One folding arm is to serve all four corners of a quadcopter: 800,000 a year. Hinge axis x 0, rotor axis x 21, ground z 0; mm.

- Pivot: sleeve 4.8, narrowing 0.6° a side, between faces at z 14.3 and 20.8; pocket 9 across. The body's slot admits a beam 5.5 wide, top z 20, and stops it.
- Detent: a sprung V-tooth, flanks 35°, presses from the body side at z 19.5–20.7, 0.21 off centre to either hand. Folding is 115° in front, 100° behind, mirrored left and right.
- Motor: 7 × 16 can, base z 8.5, from above; two 0.6 leads to the hinge.
- Guard: comes from below; bore 9.06 at z 20, 8.9 at 10.7; keyway 4 wide toward the hinge; barb needs a ledge at z 16.4, 5.65 from the rotor axis.

The craft lands on this part. Load: 10 N up at the rotor.

With 800,000 a year from one tool, the arm must fit both hands. Its eye has one groove for the open position and four short ones for the folded positions. Those sit 5.7° past the swing, so the tooth bears on the other flank and holds the arm folded.

ABS, injection moulded, parts at the beam's top, z 20. The beam is a channel open below with walls of about 1 mm, and the leads run inside it. The 10 N push gives about 155 N·mm at its root and 11 MPa, well below ABS's 40.

The pod is 9.1 mm across at z 20, 0.04 over the guard's bore. Inside, a short seat and three crush ribs grip the can over 12 mm; ribs forgive more moulding scatter than a full tight bore. A slot down its wall lets the leads out and lets the pod spring.

A duct below the beam covers the leads, keys the guard and carries the ledge for its barb. A hollow foot runs to the ground.

The model, in build123d:

```python
"""Arm."""

import functools
from math import degrees, radians, tan
from build123d import *

ARM_LENGTH = 21  # hinge to rotor
FRONT_SWING = 115
REAR_SWING = -100
WALL, DRAFT = 1.0, 1.0
EYE_R, LEAD_IN = 4.3, 0.3
PIVOT_D = 4.8
PIVOT_PLAY = 0.15
PIVOT_DRAFT = 0.6
EYE_Z1 = 20.7
LEAF_GAP = 0.3
TOOTH_Z = 19.5
TOOTH_LAND = 0.3
TOOTH_FLANK = 35
TOOTH_BITE = 0.3
GROOVE_DEPTH = 0.45
BEAM_W, BEAM_Z0, BEAM_Z1 = 5.5, 14.3, 20
POD_D, POD_Z0, POD_Z1 = 9.1, 6.3, 22.4
FOOT_D, FOOT_TIP_R = 5.8, 2.0
DUCT_W, DUCT_OUT, DUCT_WALL = 3.7, 6.1, 0.9
WINDOW_W, MARK_X, MARK_D, MARK_DEPTH = 3.3, 8.6, 3.4, 0.08  # the window and the round mark in the beam's top
CHANNEL_FROM, KEEPER_X, KEEPER_Z = 5.2, 11.5, 17
LEDGE_Z, LEDGE_W, PARAPET_Z = 16.4, 0.6, 17.9  # the guard's catch holds on the ledge; the leads cross the parapet above it
SLOT_W = DUCT_W - 2 * DUCT_WALL
CAN_D = 7
CAN_Z = 8.5
CAN_GRIP = 0.06
CAN_SEAT, RIB_R, RIB_GRIP = 2.5, 0.35, 0.14
GRIP_W = 1.1
TOOTH_OFFSET = (GROOVE_DEPTH - TOOTH_BITE) / tan(radians(TOOTH_FLANK))


def pin(d, z0, z1, at=(0, 0), draft=DRAFT):
    """A round of diameter d at z0 that narrows toward z1 by the draft."""
    plane = Plane((*at, z0), z_dir=(0, 0, 1 if z1 > z0 else -1))
    if not draft:
        return Solid.make_cylinder(d / 2, abs(z1 - z0), plane)
    return Solid.make_cone(d / 2, d / 2 - abs(z1 - z0) * tan(radians(draft)), abs(z1 - z0), plane)


def grown(points, by):
    """A polygon with every side moved outward."""
    sides = list(zip(points, [*points[1:], points[0]]))
    hand = 1 if sum(a[0] * b[1] - a[1] * b[0] for a, b in sides) > 0 else -1
    out = [Vector(b[1] - a[1], a[0] - b[0]).normalized() * hand for a, b in sides]
    return [tuple(Vector(p) + (out[k - 1] + out[k]) * by / (1 + out[k - 1].dot(out[k])))[:2] for k, p in enumerate(points)]


def prism(points, z0, z1, draft=DRAFT, plane=Plane.XY):
    """A polygon at z0 that narrows toward z1 by the draft."""
    far = grown(points, -abs(z1 - z0) * tan(radians(draft)))
    rings = [[plane.from_local_coords((*p, z)) for p in ring] for ring, z in ((points, z0), (far, z1))]
    sides = [[rings[0][k - 1], rings[0][k], rings[1][k], rings[1][k - 1]] for k in range(len(points))]
    return Solid(Shell([Face(Wire.make_polygon(corners)) for corners in (*rings, *sides)])).fix()


def slab(x0, x1, y0, y1, z0, z1, draft=DRAFT):
    return prism([(x0, y0), (x1, y0), (x1, y1), (x0, y1)], z0, z1, draft)


def vee(depth, angle=180, offset=0):
    """The plan of the tooth or of a groove: it reaches depth into the eye's rim at that angle, and lies offset along it."""
    out = LEAF_GAP + 0.1
    half = TOOTH_LAND / 2 + (depth + out) / tan(radians(TOOTH_FLANK))
    corners = [(EYE_R - depth, -TOOTH_LAND / 2), (EYE_R + out, -half), (EYE_R + out, half), (EYE_R - depth, TOOTH_LAND / 2)]
    return [tuple(Vector(x, y + offset).rotate(Axis.Z, angle))[:2] for x, y in corners]


def pod_d(z):
    """The pod's outside diameter: widest at the beam's top, where its mould parts."""
    return POD_D - 2 * abs(BEAM_Z1 - z) * tan(radians(0.55))


def lead_slot():
    """The slot down the pod's wall and duct, the window in the beam's top, and the ledge beneath it."""
    x, half = ARM_LENGTH - DUCT_OUT, WINDOW_W / 2
    return [
        slab(x + LEDGE_W + DUCT_WALL, ARM_LENGTH, -SLOT_W / 2 + 0.1, SLOT_W / 2 - 0.1, POD_Z0 + DUCT_WALL, POD_Z1 + 1, -0.5),
        slab(x - 0.4, x + LEDGE_W + DUCT_WALL, -half, half, PARAPET_Z, BEAM_Z1 + 0.01, -0.5),
        slab(x - 0.4, x + LEDGE_W, -half, half, LEDGE_Z, PARAPET_Z, -0.5),
    ]


def eye_grooves():
    """The open position's groove, then the folded ones for either end and side of the craft."""
    grooves = [prism(vee(GROOVE_DEPTH), BEAM_Z0, EYE_Z1, 0.5)]
    past = degrees(2 * TOOTH_OFFSET / EYE_R)  # here the tooth bears on the other flank, and holds the arm folded
    for swing in (FRONT_SWING, REAR_SWING):
        grooves += [prism(vee(GROOVE_DEPTH, 180 + s * (abs(swing) + past)), EYE_Z1, TOOTH_Z - LEAD_IN, 0.5) for s in (1, -1)]
    return grooves


@functools.cache
def make_arm():
    pod, seat_r, duct_x, roof_z = (ARM_LENGTH, 0), (CAN_D - CAN_GRIP) / 2, ARM_LENGTH - DUCT_OUT, BEAM_Z1 - WALL
    with BuildPart() as arm:
        # The eye, level with the beam below; its crest stands 0.7 above the beam, in the body's pocket
        with BuildSketch(Plane.XZ):
            bore, lean = (PIVOT_D + PIVOT_PLAY) / 2, (BEAM_Z1 - BEAM_Z0) * tan(radians(0.52))
            Polygon((0, BEAM_Z0), (EYE_R - lean - LEAD_IN, BEAM_Z0), (EYE_R - lean, BEAM_Z0 + LEAD_IN), (EYE_R, BEAM_Z1), (EYE_R - 0.01, EYE_Z1), (0, EYE_Z1), align=None)
        revolve(axis=Axis.Z)
        add(slab(2, ARM_LENGTH, -BEAM_W / 2, BEAM_W / 2, BEAM_Z1, BEAM_Z0, 0.5))
        # The leads' channel, whose level roof is rounded off at the eye's end, and the slotted rib that grips them
        with BuildSketch(Plane.XZ) as side:
            Polygon((CHANNEL_FROM, BEAM_Z0), (duct_x + 0.1, BEAM_Z0), (duct_x + 0.06, roof_z), (CHANNEL_FROM + 0.5, roof_z), align=None)
            fillet(side.vertices().group_by(Axis.Y)[-1].sort_by(Axis.X)[0], 1.5)
        channel = extrude(amount=BEAM_W, both=True, mode=Mode.PRIVATE)
        add(channel & slab(0, ARM_LENGTH, WALL - BEAM_W / 2, BEAM_W / 2 - WALL, BEAM_Z0, BEAM_Z1, 0.5), mode=Mode.SUBTRACT)
        for s in (1, -1):
            add(slab(KEEPER_X - WALL / 2, KEEPER_X + WALL / 2, s * GRIP_W / 2, s * (BEAM_W - WALL) / 2, roof_z, KEEPER_Z, 0.5))
        # Duct
        add(slab(duct_x, ARM_LENGTH, -DUCT_W / 2 - 0.05, DUCT_W / 2 + 0.05, LEDGE_Z, POD_Z0, 0.5))
        # Pod and foot
        with BuildSketch(Plane.XZ.shift_origin((ARM_LENGTH, 0, 0))) as outside:
            with BuildLine():
                Polyline((FOOT_D / 2, POD_Z0), (pod_d(POD_Z0) / 2 - LEAD_IN, POD_Z0), (pod_d(POD_Z0) / 2, POD_Z0 + LEAD_IN), (POD_D / 2, BEAM_Z1), (pod_d(POD_Z1) / 2, POD_Z1), (0, POD_Z1), (0, 0), (0.6, 0))
                Spline((0.6, 0), (FOOT_TIP_R, 1.3), (FOOT_D / 2, POD_Z0), tangents=[(1, 0), (0.06, 1)])
            make_face()
        revolve(axis=Axis((*pod, 0), (0, 0, 1)))
        # The motor's seat with its lead-in and ledge, and the foot's hollow
        with BuildSketch(Plane.XZ.shift_origin((ARM_LENGTH, 0, 0))):
            Polygon((0, 1.6), (0.9, 1.6), (1.8, POD_Z0 + DUCT_WALL), (seat_r - 0.6, POD_Z0 + DUCT_WALL), (seat_r - 0.55, CAN_Z), (seat_r, CAN_Z), (seat_r, CAN_Z + CAN_SEAT), (seat_r + 0.1, POD_Z1 - 0.3), (seat_r + 0.35, POD_Z1), (0, POD_Z1), align=None)
        revolve(axis=Axis((*pod, 0), (0, 0, 1)), mode=Mode.SUBTRACT)
        # Three crush ribs, drawn uncrushed and with a lead-in, grip the can
        rib_z = POD_Z1 - 1.5
        with Locations(pod), PolarLocations((CAN_D - RIB_GRIP) / 2 + RIB_R, 3):
            add([pin(2 * RIB_R, CAN_Z + CAN_SEAT - 1, rib_z, draft=0), pin(2 * RIB_R, rib_z, rib_z + 0.8, draft=18)])
        add(lead_slot(), mode=Mode.SUBTRACT)
        add(pin(MARK_D, BEAM_Z1, BEAM_Z1 - MARK_DEPTH, (MARK_X, 0)), mode=Mode.SUBTRACT)
        # The pivot's bore, tapered like its sleeve, and the detent's grooves
        add([pin(2 * bore, BEAM_Z0, EYE_Z1, draft=PIVOT_DRAFT), pin(2 * bore + 0.4, BEAM_Z0, BEAM_Z0 + 2 * LEAD_IN, draft=30)], mode=Mode.SUBTRACT)
        for groove in eye_grooves():
            add(groove, mode=Mode.SUBTRACT)
    return arm.part


result = make_arm()
```
